This part is the base of a robot's lamp column: it stands on four M5 standoffs on a 153 mm square, and takes 100 N sideways at 1,261 mm above them. Round the column's axis it carries an aluminium tube, 90 mm across with six M6 screw ports at 38 mm radius; six lamp holders at 86 mm radius, each 26 mm across, fixed from below by two M3 screws 36 mm apart, and standing 11 mm proud of a 20 mm seat; and six 8 mm guard rods at 108 mm radius, on M4 studs. Eight leads of 3 to 4 mm go up inside the tube, ultraviolet light falls on the top, and 300 are needed a year.

The push makes 126 N m at the base, and tube, lamps and rods must all stand true to one axis. So one piece holds them all, milled from 6061 plate. At 300 a year a casting tool would not pay, and the seats would need milling anyway.

The middle is 202 mm across and 20 mm thick, as the holders ask. A 6 mm flange, 232 mm across with two flats, meets standoffs and rods outside it, where screws and rods go in from above. In a push along the diagonal one standoff bears 126,000 / 216 = 583 N.

The tube sits in a recess 90.4 mm across and 3 mm deep, which centres it. Six screws from below pull it down, with about 1.1 kN on the worst. A 35 mm bore passes the leads. Six pockets from below, 38 mm across and 15 mm deep, save weight and leave 5 mm. A notch opens each holder's bore to the rim. White UV-proof lacquer stands the light.

The part in CadQuery (millimetres):

```python
"""Column foot."""

import math
import cadquery as cq

BOND = 0.2  # gap round the tube in its recess
CLEAR = {3: 3.4, 4: 4.5, 5: 5.5, 6: 6.6, 8: 9}  # clearance holes
PITCH = {3: 0.5, 4: 0.7, 5: 0.8, 6: 1, 8: 1.25}
SINK = 11.2  # countersink for ISO 10642 M5
LAMPS = 6
LAMP_CIRCLE = 86
ROD_CIRCLE = 108
CORE_D = 90
CORE_PORTS = 38
CORE_SEAT = 3
COLLAR = 202
COLLAR_EDGE = 1
SLOT_W = 3.4
END_T, END_FLANGE, END_D, END_FLATS, END_BORE = 20, 6, 232, 208, 35  # thickness of the middle and of the flange; the flange's width, and across its flats; the leads' bore
LIGHTEN_D, LIGHTEN_CIRCLE, LIGHTEN_DEPTH, SLOT_DEPTH, END_THREAD = 38, 72, 15, 8, 8
HOLDER_D = 26
HOLDER_SEAT = 26.4
HOLDER_SCREWS = 36


def ring(radius, count, start=0):
    angles = [math.radians(start + 360 * k / count) for k in range(count)]
    return [(radius * math.cos(a), radius * math.sin(a)) for a in angles]


RODS, LAMP_SPOTS, STANDOFFS = ring(ROD_CIRCLE, LAMPS), ring(LAMP_CIRCLE, LAMPS, 30), ring(ROD_CIRCLE, 4, 45)
TAP_CIRCLE = math.hypot(LAMP_CIRCLE, HOLDER_SCREWS / 2)
TAP_ANGLE = math.degrees(math.atan2(HOLDER_SCREWS / 2, LAMP_CIRCLE))
HOLDER_TAPS = ring(TAP_CIRCLE, LAMPS, 30 - TAP_ANGLE) + ring(TAP_CIRCLE, LAMPS, 30 + TAP_ANGLE)


def tapped(d, depth):
    """The section of a blind tapped hole that runs down from z = 0, with the drill's point."""
    core, deep = (d - PITCH[d]) / 2, depth + 3 * PITCH[d]
    return [(0, 0), (d / 2, 0), (d / 2, -depth), (core, -depth), (core, -deep), (0, -deep - 0.6 * core)]


def blind_thread(d, depth):
    return cq.Workplane("XZ").polyline(tapped(d, depth)).close().revolve(360, (0, 0, 0), (0, 1, 0))


def end_plate():
    """The foot without the holes for the rods' studs; its back, which lies on the standoffs, is z = 0."""
    plate = (
        cq.Workplane("XY")
        .circle(END_D / 2)
        .extrude(END_FLANGE)
        .intersect(cq.Workplane("XY").rect(2 * END_D, END_FLATS).extrude(END_FLANGE))
        .union(cq.Workplane("XY").circle(COLLAR / 2).extrude(END_T))
        .faces(">Z")
        .edges()
        .chamfer(COLLAR_EDGE)
    )
    plate = (
        plate.faces(">Z")
        .workplane(origin=(0, 0, END_T))
        .cboreHole(END_BORE, CORE_D + 2 * BOND, CORE_SEAT)
        .pushPoints(LAMP_SPOTS)
        .hole(HOLDER_SEAT)
        .pushPoints(ring(CORE_PORTS, LAMPS))
        .hole(CLEAR[6])
        .polarArray(COLLAR / 2, 30, 360, LAMPS)
        .rect(HOLDER_D / 2, SLOT_W)
        .cutBlind(-SLOT_DEPTH)
    )
    plate = plate.cut(
        cq.Workplane("XY")
        .polarArray(LIGHTEN_CIRCLE, 0, 360, LAMPS)
        .circle(LIGHTEN_D / 2)
        .extrude(LIGHTEN_DEPTH)
    )
    plate = (
        plate.copyWorkplane(cq.Workplane("XY", origin=(0, 0, END_FLANGE)))
        .pushPoints(STANDOFFS)
        .cskHole(CLEAR[5], SINK, 90)
    )
    thread = blind_thread(3, END_THREAD).rotate((0, 0, 0), (1, 0, 0), 180).val()
    return plate.cut(
        cq.Workplane("XY").pushPoints(HOLDER_TAPS).eachpoint(lambda loc: thread.moved(loc))
    )


foot = (
    end_plate()
    .copyWorkplane(cq.Workplane("XY", origin=(0, 0, END_T)))
    .pushPoints(RODS)
    .hole(4)
)

result = foot
```
